Design the housing that holds a zoom camera and a small wide-angle camera in a drone's gimbal, and pivots on its pitch axis.

Datum: the pitch axis on the case's centreline; x sideways, y aft, z up.
- Front cover at y -42, rear cover at y 48.
- Pitch motor: its face meets the case at x 28, with three M2 screws on a 16 circle and an 8 mm cable bush in the middle.
- Opposite side, at x -28: a pivot boss with a 21.9 spigot.
- Zoom camera: 42 wide, 45 high, off-centre by x -2.5, its top at z 26, with M2 threads at y -18 and 18. The rear cover has one at x 0, y 44.
- Wide camera: 10 square, centred at x 20, z -20.
- Pitch: 90° down to 30° up. The yoke passes 59.5 behind the axis.
- About 5 W of heat; drizzle. 200 a year.

Motor and pivot fix the width at 56, and the two cameras fill most of a square inside it. So the case is a length of square aluminium tube, 56 × 56 with 2 mm walls, sawn to 90. That costs a cut and a few holes, where a cast or milled box would need a dearer tool or a lot of chips. 56 is not a common size, so the tube may need its own extrusion die. Aluminium also spreads the cameras' heat over the whole outside.

Inside, 52 mm is left. The wide camera's corner reaches 25 from the centre, 1 mm from the wall, and the zoom camera's top lies against the roof, where two screws hold it.

The rear corners swing at √(48² + 28²) = 55.6 mm, which clears the yoke by almost 4 and leaves room for the rear cover.

One side has a 22 mm seat for the pivot's spigot, milled in line with the circle of the motor's three screws opposite, since the two set the pitch axis. The three screws on top are sunk flush; an M2 head needs 1.2 mm of depth, and the 2 mm wall has it.

CAD program (CadQuery, mm):

```python
"""Camera case. Its origin is the middle of its front end, with x sideways, y up and z forward; the pitch axis lies at z -42.
The constants are places in the drone, where the pitch axis lies at y 90, z 106, with y aft and z up."""

import cadquery as cq

PITCH_Y = 90
PITCH_MOTOR = (28, 8.5, 16, 2)
CAMERA = 56
CAMERA_WALL = 2
CAMERA_Y = (48, 138)
LENS = (-2.5, 3.5)
ZOOM_SCREWS_Y = (72, 108)
BACK_SCREW_Y = 134


def camera_square(less, z0, z1):
    """The case's section drawn in by less, in the frame of its face."""
    side = CAMERA - 2 * less
    return cq.Workplane("XY", origin=(0, 0, z0)).rect(side, side).extrude(z1 - z0).edges("|Z").fillet(5 - less)


CASE_LONG = CAMERA_Y[1] - CAMERA_Y[0]
PITCH_Z = CAMERA_Y[0] - PITCH_Y
CASE_SCREWS = [(CAMERA_Y[0] - y, x) for x, y in (*((LENS[0], y) for y in ZOOM_SCREWS_Y), (0, BACK_SCREW_Y))]

trunnion = cq.Workplane("YZ", origin=(-CAMERA / 2 - 1, 0, PITCH_Z)).circle(22 / 2).extrude(5)
pitch_drive = cq.Workplane("YZ", origin=(CAMERA / 2 - 3.5, 0, PITCH_Z))
shaft = pitch_drive.circle(8 / 2).extrude(5)
motor_holes = pitch_drive.polarArray(PITCH_MOTOR[2] / 2, 90, 360, 3).circle((PITCH_MOTOR[3] + 0.4) / 2).extrude(5)

case = (
    camera_square(0, -CASE_LONG, 0)
    .cut(camera_square(CAMERA_WALL, -CASE_LONG - 1, 1))
    .cut(trunnion)
    .cut(shaft)
    .cut(motor_holes)
)

# The room for ISO 10642 screws whose heads lie flush with the top.
d = 2
case = (
    case.copyWorkplane(cq.Workplane("ZX", origin=(0, CAMERA / 2, 0)))
    .pushPoints(CASE_SCREWS)
    .cskHole(d + 0.4, 2.24 * d, 90, depth=3.5)
)

result = case
```
